Please cover the rear of the drone: rain and sun outside, wiring and power board inside. The board also has its own hood on a gasket. One per machine, 3,000 a year.

Datum: airframe centreline, x aft, z up from the rails' underside. Rails have their tops at z = 72, outer faces at y ±185, ends at x = 346. The floor deck, its top at z = 0, reaches x = 416.

- Tapping screws 4.2 come up through the rails at y ±175: x = 336 from the rail's top, x = 198 from a spacer's top at z = 99.5. The spacers are loose, 10 mm across with a 6.6 mm bore.
- Hinge brackets outside the rails rise to z = 93 at x = 237, falling to 73.5 at x = 304.
- The battery lifts out upward: half width 136 to x = 154, 130 to x = 224, then a plug housing narrowing from 66 to 44 at x = 275.
- Two antennas, 28 mm across and 50 mm long, stand at (284, ±150), tops at z = 177.5, glued in.

This is a large, light shell that only carries itself and two small antennas. I injection-mould it in ASA, which stands sunlight, with a 2.5 mm wall, which thins to about 2.2 mm where the roof slopes down aft. Folded facets in the roof stiffen it without ribs.

The lower edge lies at z = 74, just over the rails. It arches to 96 beside the hinge brackets, which clears their highest corner by about 2 mm, and near the rails' ends it drops to z = 20, which shields the rear but leaves a slot 20 mm high over the deck. So the cover sheds rain but isn't tight: behind the battery's plug there is also a gap of about 12 mm, right over the power board, which relies on its own hood to stay dry.

The front is notched to the battery's outline, and the notch widens upward, which gives the mould draft. Two hollow, tapered posts rise to z = 180 and take the antennas from below, so they stay dry.

Four cored bosses take the tapping screws from below, and no screw head shows on top. The two front bosses are 7.8 mm across. On spacers bored 6.6 mm they would bear on a ring only 0.6 mm wide, and the spacers could shift 1.2 mm on the screws, so a boss could slip partly into the bore. I therefore ask the spacers' designer to bore them 4.5 mm, which still passes the 4.2 screws: the ring is then 1.65 mm wide, and a spacer can shift only 0.15 mm. The bosses suit that bore at their present size.

The part in CadQuery (millimetres):

```python
"""Tail cover."""

import math
import cadquery as cq

RAIL_H = 72
COVER_WALL, COVER_SIDE, COVER_FOOT = 2.5, 192, 74
TAIL_SEAM = [(120, COVER_FOOT), (206, COVER_FOOT), (228, 96), (246, 94), (312, COVER_FOOT), (334, 64), (338, 20), (480, 20)]
TAIL_ROOF = [(150, (70, 128), (105, 124), (140, 123), (168, 121), (200, 102)),
             (205, (70, 138), (105, 133), (140, 132), (168, 128), (200, 110)),
             (270, (70, 134), (105, 116), (140, 114), (168, 111), (200, 99)),
             (330, (70, 119), (105, 98), (140, 95), (168, 93), (200, 80)),
             (390, (70, 97), (105, 76), (140, 70), (168, 67), (200, 58)),
             (445, (70, 66), (105, 48), (140, 42), (168, 38), (200, 30))]
POST_AT, POST_STEP, POST_TOP = (284, 150), 133, 180
COVER_SCREW_Y, COVER_SLEEVE_L = 175, 27.5
TAIL_SCREWS = [(198, RAIL_H + COVER_SLEEVE_L, 121), (336, RAIL_H, 85)]


def both(half):
    """A half outline and its mirror image about the u axis."""
    return [*half, *[(u, -v) for u, v in reversed(half)]]


def inset(corners, by):
    """The outline moved inward."""
    spots = [cq.Vector(u, v, 0) for u, v in corners]
    turn = math.copysign(1, sum(spots[k - 1].cross(p).z for k, p in enumerate(spots)))
    normals = [cq.Vector(0, 0, turn).cross(p - spots[k - 1]).normalized() for k, p in enumerate(spots)]
    moved = [p + (a + b) * (by / (1 + a.dot(b))) for p, a, b in zip(spots, normals, normals[1:] + normals[:1])]
    return [(p.x, p.y) for p in moved]


def frustum(low, start, high, end):
    wires = [cq.Wire.makePolygon([cq.Vector(x, y, z) for x, y in corners], close=True)
             for corners, z in ((low, start), (high, end))]
    return cq.Workplane(obj=cq.Solid.makeLoft(wires, True))


def cones(spots, d0, start, d1, end):
    cone = cq.Solid.makeCone(d0 / 2, d1 / 2, end - start)
    return cq.Workplane("XY", origin=(0, 0, start)).pushPoints(spots).eachpoint(lambda loc: cone.moved(loc), True)


def faceted(facets, inside, shrink, r):
    """A convex body from the facets of its right half, moved inward by shrink, with edges of radius r."""
    body = cq.Workplane("XY").box(1600, 1600, 1600)
    for corners in facets:
        for side in (1, -1):
            a, b, c = (cq.Vector(x, side * y, z) for x, y, z in corners)
            normal = (b - a).cross(c - a).normalized()
            normal = normal * math.copysign(1, normal.dot(cq.Vector(*inside) - a))
            if side > 0 or abs(normal.y) > 1e-6:
                plane = cq.Plane(origin=a + normal * (shrink + r), normal=normal)
                body = body.intersect(cq.Workplane(plane).rect(4000, 4000).extrude(4000))
    hollow = body.solids().val().shell([], r)
    skin = max(hollow.Shells(), key=lambda s: s.Area())
    return cq.Workplane(obj=cq.Solid.makeSolid(skin))


def wall(a, b, lean):
    """The facet through a and b that leans from upright; to the left of a-b going up, if positive."""
    across = cq.Vector(a[1] - b[1], b[0] - a[0], 0).normalized() * (100 * math.tan(math.radians(lean)))
    return a, b, (a[0] + across.x, a[1] + across.y, a[2] + 100)


def roof(rows, shrink):
    """A creased crown lofted along x."""
    sections = []
    for x, *half in rows:
        half = [*half, (half[-1][0], -20)]
        sections.append(cq.Wire.makePolygon([cq.Vector(x, y, z) for y, z in inset([*half, *[(-y, z) for y, z in reversed(half)]], shrink)], close=True))
    return cq.Workplane(obj=cq.Solid.makeLoft(sections))


def under(seam):
    """All that lies below a cover's seam."""
    corners = [*seam, (seam[-1][0], -120), (seam[0][0], -120)]
    return cq.Workplane("XZ").polyline(corners).close().extrude(260, both=True)


def cover_bosses(stations, limit):
    """Bosses over the rails, cored up to the roof for 4.2 tapping screws."""
    bosses = cq.Workplane("XY")
    for x, foot, top in stations:
        spots = [(x, -COVER_SCREW_Y), (x, COVER_SCREW_Y)]
        bosses = bosses.union(cones(spots, 7.8, foot, 7.8 + 0.02 * (top + 6 - foot), top + 6))
        bosses = bosses.cut(cones(spots, 3.6, foot, 3.6 - 0.019 * (top - foot), top))
    return bosses.intersect(limit)


def tail_form(shrink=0):
    sides = [wall((158, 0, COVER_FOOT), (158, 99, COVER_FOOT), -3), wall((158, COVER_SIDE, COVER_FOOT), (380, COVER_SIDE, 50), -3),
             wall((384, COVER_SIDE, 40), (424, 70, 40), -6), wall((424, 70, 40), (424, 0, 40), -10), ((158, COVER_SIDE, 106), (196, 189, 118), (160, 160, 126)),
             ((0, 0, 0), (0, 9, 0), (9, 9, 0)), ((0, 0, 160), (0, 9, 160), (9, 9, 160))]
    bay = both([(120, 140), (212, 134), (228, 122), (230, 76), (280, 52)])
    posts = [(POST_AT[0], side * POST_AT[1]) for side in (-1, 1)]
    form = (
        faceted(sides, (300, 0, 60), shrink, 6 - shrink)
        .intersect(roof(TAIL_ROOF, shrink))
        .cut(frustum(inset(bay, 4 - shrink), -5, inset(bay, -8 - shrink), 150))
        .union(cones(posts, 66 - 2 * shrink, 85, 61 - 2 * shrink, POST_STEP - shrink))
    )
    for x, y in posts:
        post = cq.Solid.makeCone(26 - shrink, 20.5 - shrink, POST_TOP - shrink - 100, cq.Vector(x, y, 100))
        form = form.union(cq.Workplane(obj=post).faces(">Z").edges().fillet(4 - shrink))
    return form


result = (
    tail_form()
    .cut(tail_form(COVER_WALL))
    .cut(under(TAIL_SEAM))
    .union(cover_bosses(TAIL_SCREWS, roof(TAIL_ROOF, COVER_WALL / 2)))
)
```
